The wrist of an underwater arm bends by oil pressure on a vane. The rotor drives the hand through two side plates, one at each end.

- Datum: the middle of the vane chamber, 60 mm bore and 34 mm long.
- Bushes of 28 mm bore lie from 20 to 30 mm on each side, and let the rotor shift by up to 0.13 mm.
- Thrust rings of 38 mm diameter stand 0.05 mm proud of the chamber's ends.
- A fixed abutment takes up 50° of the chamber and reaches in to a radius of 19.15 mm.
- The side plates are 14 mm thick, with inner faces 41 mm from the datum. Their holes will be cut to suit.
- Torque 150 N m, swing 180°, no play allowed at the plates.
- Oil at up to 21 MPa inside, sea water at both ends.
- Four a year.

Both ends drive, so the rotor is symmetrical: a through shaft of 27.94 mm, 108 mm long, with a square at each end. The squares are 21.03 mm across, 0.03 mm over the size of the plates' holes, and are pressed in. Even if one square took all 150 N m, its shear would be 150,000 / (0.208 × 21³) = 78 MPa. The 316 steel, chosen for the sea water, yields in shear at about 118.

Oil pressure pushes the vane sideways with 21 × 34 × 49 = 35 kN. Where the shaft leaves the hub, 8 mm from the bush's centre, this bends it with 65 MPa.

The vane is 12 mm thick with 8.4 mm radii at its root, on a 38 mm hub. Its tip clears the bore by 0.15 mm, beyond the bushes' 0.13 mm of shift. A groove 4.5 mm wide round the tip and ends holds the seal. Its floor lies 4 mm from the chamber's walls, so it is cut 3.85 mm deep at the tip and 3.92 mm at the ends.

Turning makes the shaft; vane, squares and groove are milled.

CAD program (CadQuery, mm):

```python
"""Small pitch rotor."""

import cadquery as cq

SLIP = 0.05
RUN = 0.06
SQUARE_PRESS = 0.03  # across the flats


class SMALL:
    bore = 60
    hub = 38
    length = 34
    vane = 12
    seal = (4.5, 4)
    shaft = 28
    spigot = 13
    lid = 10
    square = 21
    corner = 3
    cheek = (62, 14)


ROTOR_GAP = 0.15  # over a vane's tip and under an abutment: the rotor moves in its bushes, and only the seals may touch


class HUB_SEAL:
    proud = 0.05
    play = 0.03
    lap = 1


def square_end(across, corner, low, high, fit=-SLIP):
    """Mills a drive square on a shaft."""
    square = (
        cq.Workplane("XY", origin=(0, 0, low))
        .rect(across + fit, across + fit)
        .extrude(high - low)
        .edges("|Z")
        .fillet(corner)
    )
    return cq.Workplane("XY", origin=(0, 0, low)).circle(across).extrude(high - low).cut(square)


def drum_width(v):
    return v.length + 2 * v.spigot


def fork_width(v):
    return drum_width(v) + 2 * (v.lid + 1)


def vane(v):
    """The hub and its one vane, which points along +x."""
    half = v.length / 2 - HUB_SEAL.proud - HUB_SEAL.play
    width, depth = v.seal
    tip = cq.Workplane("XY").circle(v.bore / 2 - ROTOR_GAP).extrude(half, both=True)
    hub = cq.Workplane("XY").circle(v.hub / 2).extrude(half, both=True)
    body = (
        cq.Workplane("XY")
        .box(v.bore, v.vane, 2 * half, centered=(False, True, True))
        .intersect(tip)
        .union(hub)
        .edges("|Z")
        .edges(cq.selectors.BoxSelector((v.hub / 2 - 2, -v.vane, -1), (v.hub / 2, v.vane, 1)))
        .fillet(v.vane * 0.7)
    )
    tip_groove = cq.Workplane("XY", origin=(v.bore / 2 - depth, 0, 0)).box(
        v.bore / 2 + depth, width, v.length, centered=(False, True, True)
    )
    grooves = (
        cq.Workplane("YZ", origin=(v.hub / 2 - HUB_SEAL.lap, 0, 0))
        .pushPoints([(0, -v.length / 2), (0, v.length / 2)])
        .slot2D(2 * depth, width, 90)
        .extrude(v.bore)
    )
    return body.cut(tip_groove).cut(grooves)


v = SMALL

shoulder = fork_width(v) / 2
end = shoulder + v.cheek[1] - 1

shaft = (
    cq.Workplane("XY")
    .circle((v.shaft - RUN) / 2)
    .extrude(end, both=True)
    .faces("<Z or >Z")
    .edges()
    .chamfer(1)
)

result = (
    shaft.union(vane(v))
    .cut(square_end(v.square, v.corner, shoulder - 0.1, end, SQUARE_PRESS))
    .cut(square_end(v.square, v.corner, -end, 0.1 - shoulder, SQUARE_PRESS))
)
```
